Needed: the cup that holds a small ball bearing in the end of an aluminium conveyor roller. 200,000 a year. Depths run inward from the tube's end face.

- Tube: bored 32.55 ±0.02 mm, 10 mm deep, the inner edge of its end rounded by 0.5 mm. After fitting, its last 3 mm is squeezed in by 0.5 mm a side, leaving the end 33.9 mm across. The cup must locate on the end face and not catch passing cartons.
- A hardened washer, 28.63 mm across and 0.8 mm thick, lies with its back at 7.5 mm depth and must be centred.
- On it sits a hardened track ring with a flat rim, 30.28 mm across and 1.2 mm thick. It goes in from outside and must stay down for good.
- A fixed hub, 12.7 mm across, passes through the middle.
- Loads: 125 N radial at the rim; 15 N outward on the ring, plus knocks.
- The side rail is 7.2 mm outside the tube end.
- Dry, dusty rooms.

The cup has to be closed over its contents, so it must stay soft: DC01 strip, 1.2 mm thick, drawn and zinc plated. The quantity pays for the tools.

Outside it is 32.63 mm, 0.08 mm tight in the tube. Inside it is 30.23 mm, 0.05 mm tight on the track ring. The floor's 0.8 mm inner corner radius leaves a 28.63 mm flat, which centres the washer. The floor hole is 14 mm, 0.65 mm clear of the hub all round.

A flange lies on the tube end and sets the depth. At 33.9 mm it is flush with the squeezed tube.

Two features are formed only after the ring is in, since they would block its way. The wall's last 3 mm below the flange is rolled in by 0.5 mm a side, giving the tube a neck to close into. Six dents, 0.5 mm proud inside, are struck just over the rim and hold the ring against outward thrust.

The part in FreeCAD (millimetres):

```python
"""Bearing housing. With the track ring pressed home, the wall is sized onto its rim, the neck is rolled, and last the dents are struck.
The bearing is finished before it meets the tube, whose swage only closes into the neck.
Z runs outward from the housing's underside; the tube's end face is at z = 8.7."""

import math

import FreeCAD as App
import Part
from FreeCAD import Vector

INCH = 25.4
TUBE_D = 1.375 * INCH
SEAT_D = 32.55
SWAGE_L, SWAGE_DEPTH, SWAGE_BLEND = 3, 0.5, 6
SHEET = 1.2
SEAT_FIT = 0.08
HOUSING_D = SEAT_D + SEAT_FIT  # held by the ring die that closes the wall on the track ring
HOUSING_BORE = HOUSING_D - 2 * SHEET
FLANGE_D, FLANGE_BEND, FLANGE_EDGE = TUBE_D - 2 * SWAGE_DEPTH, 0.5, 0.5  # flush with the swaged end
HOUSING_H, FLOOR_BEND, FLOOR_HOLE = 9.9, 0.8, 14
WASHER_T = 0.8
RACE_Z = SHEET + WASHER_T  # above the housing's underside
DENT_COUNT, DENT_START, DENT_R, DENT_DEPTH, DENT_RISE = 6, 38, 1.5, 0.5, 0.6


def fillet_polyline(points, radii):
    """Edges through (x, z) points, with one radius for each inner corner."""
    points = [Vector(x, 0, z) for x, z in points]
    edges, start = [], points[0]
    for before, corner, after, radius in zip(points, points[1:], points[2:], radii):
        if radius == 0:
            edges.append(Part.LineSegment(start, corner).toShape())
            start = corner
            continue
        u = (before - corner).normalize()
        v = (after - corner).normalize()
        half = u.getAngle(v) / 2
        reach = radius / math.tan(half)
        middle = corner + (u + v).normalize() * (radius / math.sin(half) - radius)
        arc_start, arc_end = corner + u * reach, corner + v * reach
        edges.append(Part.LineSegment(start, arc_start).toShape())
        edges.append(Part.Arc(arc_start, middle, arc_end).toShape())
        start = arc_end
    edges.append(Part.LineSegment(start, points[-1]).toShape())
    return edges


def make_cup(flange_d, hole_d, neck=0):
    """The drawn cup of the housing, with its mouth rolled in by neck."""
    outer, seat = HOUSING_D / 2, HOUSING_H - SHEET
    inner, neck_z = outer - SHEET, seat - SWAGE_L
    outside = [(hole_d / 2, 0), (outer, 0), (outer, neck_z), (outer - neck, seat), (flange_d / 2, seat)]
    inside = [(hole_d / 2, SHEET), (inner, SHEET), (inner, neck_z), (inner - neck * (1 + SHEET / SWAGE_L), HOUSING_H), (flange_d / 2, HOUSING_H)]
    blend = SWAGE_BLEND if neck else 0
    edges = fillet_polyline(outside, [FLOOR_BEND + SHEET, blend, FLANGE_BEND])
    edges += fillet_polyline([outside[-1]] + inside[::-1], [FLANGE_EDGE, FLANGE_BEND + SHEET, max(blend - SHEET, 0), FLOOR_BEND])
    edges += fillet_polyline([inside[0], outside[0]], [])
    profile = Part.Face(Part.Wire(edges))
    return profile.revolve(Vector(0, 0, 0), Vector(0, 0, 1), 360)


def make_dents(circle, z):
    """The ring of dent spheres, centred on a circle of this radius."""
    sphere = Part.makeSphere(DENT_R)
    sphere.translate(Vector(circle, 0, z))
    return [sphere.rotated(Vector(0, 0, 0), Vector(0, 0, 1), DENT_START + i * 360 / DENT_COUNT) for i in range(DENT_COUNT)]


rim = RACE_Z + SHEET
dent_circle = HOUSING_BORE / 2 + DENT_R - DENT_DEPTH

# the dents flatten on the rim
above_rim = Part.makeCylinder(HOUSING_BORE / 2 + SHEET / 4, HOUSING_H, Vector(0, 0, rim))
dents = [dent.common(above_rim) for dent in make_dents(dent_circle, rim + DENT_RISE)]

housing = make_cup(FLANGE_D, FLOOR_HOLE, SWAGE_DEPTH)  # the neck lies under the tube
housing = housing.fuse(dents).removeSplitter()
housing = housing.cut(make_dents(dent_circle + SHEET, rim + DENT_RISE))

result = housing.removeSplitter()
Part.show(result)
```
